A helicopter's hollow tail, made of 1 mm aluminium sheet, must be joined to a flat bulkhead, and this ring does it from inside the tail's front end. Positions are from the tail shaft's axis (x sideways, z up).

The tail's outside has corners at (±60, -115), (±74, -94), (±74, 16) and (±34, 56), rounded to 14 mm. Over 1,479 mm aft, its half width falls by 36 mm, the keel rises 72 and the back falls 10.

Six M6 screws come through the bulkhead at (±55, -91), (±57, -8) and (±25, 34), and reach 10 mm past it. The 17 mm shaft and an 8 mm cable pass through the middle.

The tail rotor pushes sideways with 115 N, 1,527 mm behind the joint. Vibration is constant. 120 a year.

The ring has to fill a tapering shell closely enough to be bonded, so I profile it from 6061-T6 plate with the tail's own taper on its rim. It leaves 0.1 mm for glue.

The side load gives 115 × 1.527 = 176 N m. Across 148 mm, that is 1.2 kN in each flank. On roughly 100 × 14 mm of bond it makes 0.85 MPa, which glue carries. Three M4 threads in each flank, nearly 8 mm deep, let screws back up the bond against peeling.

At 14 mm thick, the ring gives the six M6 screws their full 10 mm of thread. The most loaded one sees about 0.7 kN from the side load.

The opening follows the outline and leaves a rim of about 25 mm at the flanks, where the screws sit, and 13 mm at the keel. Shaft and cable pass with room to spare.

The model, in FreeCAD:

```python
"""Tail root ring. The tail shaft's axis lies at x = 0, z = 588; the ring meets the bulkhead at y = 306, and y runs aft."""

import math
import FreeCAD as App
import Part
from FreeCAD import Vector


def both_sides(points):
    """Half an outline, completed by its mirror image across x = 0."""
    return [*points, *((-x, z) for x, z in points[::-1])]


PITCH = {3: 0.5, 4: 0.7, 5: 0.8, 6: 1, 8: 1.25, 10: 1.5, 12: 1.75}  # ISO 261 coarse
Y = Vector(0, 1, 0)
LEG_YS = (-171, 300)
BULKHEAD_T = 12
TAIL_BOLTS = both_sides([(55, 497), (57, 580), (25, 622)])  # (x, z)
TAIL_WALL, TAIL_CORNER, TAIL_YS = 1, 14, (LEG_YS[1] + BULKHEAD_T / 2, 1785)
TAIL_ROOT = [(60, 473), (74, 494), (74, 604), (34, 644)]  # (x, z) of keel, chine, shoulder and back
TAIL_END = [(28, 545), (38, 560), (38, 617), (21, 634)]
GLUE_GAP = 0.1
ROOT_RING_T = 14
ROOT_SCREW_ZS = (528, 559, 590)


def drilled(places, d, depth):
    """A plain hole from each place, given as a point and a direction."""
    return [Part.makeCylinder(d / 2, depth, point, direction) for point, direction in places]


def tapped(places, d, depth, pitches=3):
    """A blind thread; its core hole goes so many pitches deeper."""
    return drilled(places, d, depth) + drilled(places, d - PITCH[d], depth + pitches * PITCH[d])


def outline(points, radius):
    """A polygon with rounded corners, as a wire."""
    corners = []
    for before, p, after in zip([points[-1], *points[:-1]], points, [*points[1:], points[0]]):
        u = (before - p).normalize()
        v = (after - p).normalize()
        half = u.getAngle(v) / 2
        reach = radius / math.tan(half)
        middle = p + (u + v).normalize() * (radius / math.sin(half) - radius)
        corners.append((p + u * reach, middle, p + v * reach))
    edges = []
    for corner, following in zip(corners, [*corners[1:], corners[0]]):
        edges.append(Part.Arc(*corner).toShape())
        edges.append(Part.LineSegment(corner[2], following[0]).toShape())
    return Part.Wire(edges)


def tail_bolts(y):
    return [(Vector(x, y, z), Y) for x, z in TAIL_BOLTS]


def tail_corners(y):
    share = (y - TAIL_YS[0]) / (TAIL_YS[1] - TAIL_YS[0])
    return [(a + (c - a) * share, b + (d - b) * share) for (a, b), (c, d) in zip(TAIL_ROOT, TAIL_END)]


def tail_polygon(y, grow=0):
    ring = [Vector(x, y, z) for x, z in both_sides(tail_corners(y))]
    normals = [Y.cross(b - a).normalize() for a, b in zip(ring, [*ring[1:], ring[0]])]
    return [p + (m + n) * (grow / (1 + m.dot(n))) for p, m, n in zip(ring, [normals[-1], *normals], normals)]


def tail_section(y, grow=0):
    return outline(tail_polygon(y, grow), TAIL_CORNER + grow)


def tail_solid(grow=0, ys=TAIL_YS):
    return Part.makeLoft([tail_section(y, grow) for y in ys], True, True)


def on_tail_sides(y, zs):
    """Places square to both flanks of the tail body, facing inward."""
    taper = math.atan2(TAIL_ROOT[1][0] - TAIL_END[1][0], TAIL_YS[1] - TAIL_YS[0])
    return [
        (Vector(side * tail_corners(y)[1][0], y, z), Vector(-side * math.cos(taper), -math.sin(taper), 0))
        for side in (1, -1)
        for z in zs
    ]


def root_screws():
    return on_tail_sides(TAIL_YS[0] + ROOT_RING_T / 2, ROOT_SCREW_ZS)


ring = tail_solid(-TAIL_WALL - GLUE_GAP, (TAIL_YS[0], TAIL_YS[0] + ROOT_RING_T))
opening = [Vector(x, TAIL_YS[0], z) for x, z in both_sides([(47, 487), (50, 592), (20, 613)])]
ring = ring.cut(Part.Face(outline(opening, 12)).extrude(Y * ROOT_RING_T))
for hole in drilled(tail_bolts(TAIL_YS[0]), 6, ROOT_RING_T) + tapped(root_screws(), 4, 9):
    ring = ring.cut(hole)

result = ring
Part.show(result)
```
